Under the middle of a small quadcopter hangs its battery; above this part lies the radio receiver. Positions in mm from the craft's centre, x forward.

- Four posts, 3.6 across, at (±18.4, 0) and (0, ±18.4), take 1.4 tapping screws from below.
- Battery 52 x 25 x 12, lengthwise, held by an elastic band 5 x 0.8 whose middle is at x = 2.3. It pulls 2.9 N at full thrust.
- A USB plug body, 10.6 along x by 8.5, passes upward at x = 10.8 when the battery is off.
- Receiver 8.6 along x by 14.6, centred at x = -5.4, tied down with a 2 mm cable tie at y = 2.8. 
- Build 5,000 a year at low cost.

The posts form a square standing on its corner, so the plate does too: 33.4 mm a side, corners cut, with 2.3 mm left outside each screw hole. I rout it from 1.5 mm phenolic laminate. Carbon would be stiffer, but it costs more and the load is small.

Strength isn't the problem. If two opposite posts carried all 2.9 N, the bending would be 27 N mm. At the weakest place, through the window and the tie's two holes, about 25 mm of width remains, and the stress is 3 MPa.

The USB window is 11.4 x 9.2 mm, 0.35 mm or more clear on every side. Two slots, 7 x 2.4 mm at y = ±13.6, lead the band up close beside the battery. Two 2.8 mm holes, one at each edge of the receiver, take its tie. Near the rear the plate stays whole: nothing would pass through an 8 mm slot there, so it would only add routing to 5,000 plates a year.

The model, in FreeCAD:

```python
"""Deck."""

import math
import FreeCAD as App
import Part
from FreeCAD import Vector

SIDES = (-1, 1)
CLEAR_14 = 1.6
PLATE_T, PLATE_ROUND, SLOT_W = 1.5, 1, 2.4
DECK_SIZE = 33.4
DECK_CORNER_CUT = 3
USB_WINDOW = (11.4, 9.2)  # passes the largest micro-B plug, 10.6 x 8.5
BAND_SLOT_L = 7
BAND_X = 2.3
BAND_Y = 13.6
TIE_HOLE_D = 2.8
FC_HOLES = 26
FC_TURN = 45
FC_POST = FC_HOLES / math.sqrt(2)
FC_POSTS = [(FC_POST, 0), (0, FC_POST), (-FC_POST, 0), (0, -FC_POST)]
USB_X = 10.8
RX_X = -5.4
RX = (8.6, 14.6)
RX_TIE_Y = 2.8
TIE_T = 0.6
TIE_HOLES = [(RX_X + s * (RX[0] + TIE_T) / 2, RX_TIE_Y) for s in SIDES]


def upright_edges(shape):
    return [e for e in shape.Edges if e.BoundBox.ZLength > PLATE_T / 2]


def plate(length, width, x=0, y=0):
    return Part.makeBox(length, width, PLATE_T, Vector(x - length / 2, y - width / 2, 0))


def slot(length, width, x, y):
    r = width / 2
    h = length / 2 - r
    a, b = Vector(x - h, y - r, 0), Vector(x + h, y - r, 0)
    c, d = Vector(x + h, y + r, 0), Vector(x - h, y + r, 0)
    wire = Part.Wire([
        Part.LineSegment(a, b).toShape(),
        Part.Arc(b, Vector(x + h + r, y, 0), c).toShape(),
        Part.LineSegment(c, d).toShape(),
        Part.Arc(d, Vector(x - h - r, y, 0), a).toShape(),
    ])
    return Part.Face(wire).extrude(Vector(0, 0, PLATE_T))


deck = plate(DECK_SIZE, DECK_SIZE)
deck = deck.makeChamfer(DECK_CORNER_CUT, upright_edges(deck))
deck = deck.makeFillet(PLATE_ROUND, upright_edges(deck))
deck.rotate(Vector(0, 0, 0), Vector(0, 0, 1), FC_TURN)

window = plate(*USB_WINDOW, x=USB_X)
window = window.makeFillet(SLOT_W / 2, upright_edges(window))

cuts = [window]
cuts += [slot(BAND_SLOT_L, SLOT_W, BAND_X, s * BAND_Y) for s in SIDES]
cuts += [Part.makeCylinder(TIE_HOLE_D / 2, PLATE_T, Vector(x, y, 0)) for x, y in TIE_HOLES]
cuts += [Part.makeCylinder(CLEAR_14 / 2, PLATE_T, Vector(x, y, 0)) for x, y in FC_POSTS]
for tool in cuts:
    deck = deck.cut(tool)

result = deck
Part.show(result)
```
